Clippings of up to 10 kg, wet and with sharp stalks, lie on this bottom panel of a mower's grass bag, which must also let air through. It is sewn to side panels whose outer faces are 327 mm apart and to a rear panel whose outer face is 594 mm behind the open front; the rear corners are cut off by 42 mm each way and rounded to about 25 mm. The panels are 1 mm cloth and stand upright on the floor, and 50,000 floors are needed a year.

The floor takes the whole load, so its seam should not hang from a raw edge in peel. I turn the cloth up by 14 mm round the sides and the back, outside the upright panels. The stitches then pass through two layers lying flat on each other, and the load pulls them in shear.

The panel is 1 mm fabric, like a shallow tray with an open front. Its inside matches the outer faces of the neighbouring panels, so nothing has to be gathered at the seam. Stretching the cloth over a pad turns the edge up in one go. The cut corners help here: two gentle bends of 45° with a radius of about 25 mm form with less puckering than one square corner.

CAD program (CadQuery, mm):

```python
"""Bag floor."""

from math import pi, tan
import cadquery as cq


def both(half):
    """An outline, from its half on one side of the x axis."""
    return [*half, *((x, -y) for x, y in reversed(half) if y)]


WALL = 2.5
BOX_L = 602
BOX_HALF = 168
BOX_CORNER = 42
CLOTH, STRIP_T, BAG_BEND = 1, 2, 25
BAG_HALF, BAG_L = BOX_HALF - WALL - STRIP_T, BOX_L - 8


def bag_plan(inset=0):
    cut = inset * tan(pi / 8)
    return [(BAG_L - BOX_CORNER - cut, BAG_HALF - inset), (BAG_L - inset, BAG_HALF - BOX_CORNER - cut)]


def bag_floor_form(t=0):
    inset = t - CLOTH
    return (
        cq.Workplane("XY", origin=(0, 0, inset))
        .polyline(both([(1, BAG_HALF - inset), *bag_plan(inset)]))
        .close()
        .extrude(14 + CLOTH)
        .edges("|Z and (not <X)")
        .fillet(BAG_BEND + CLOTH - inset)
    )


result = bag_floor_form().cut(bag_floor_form(CLOTH))
```
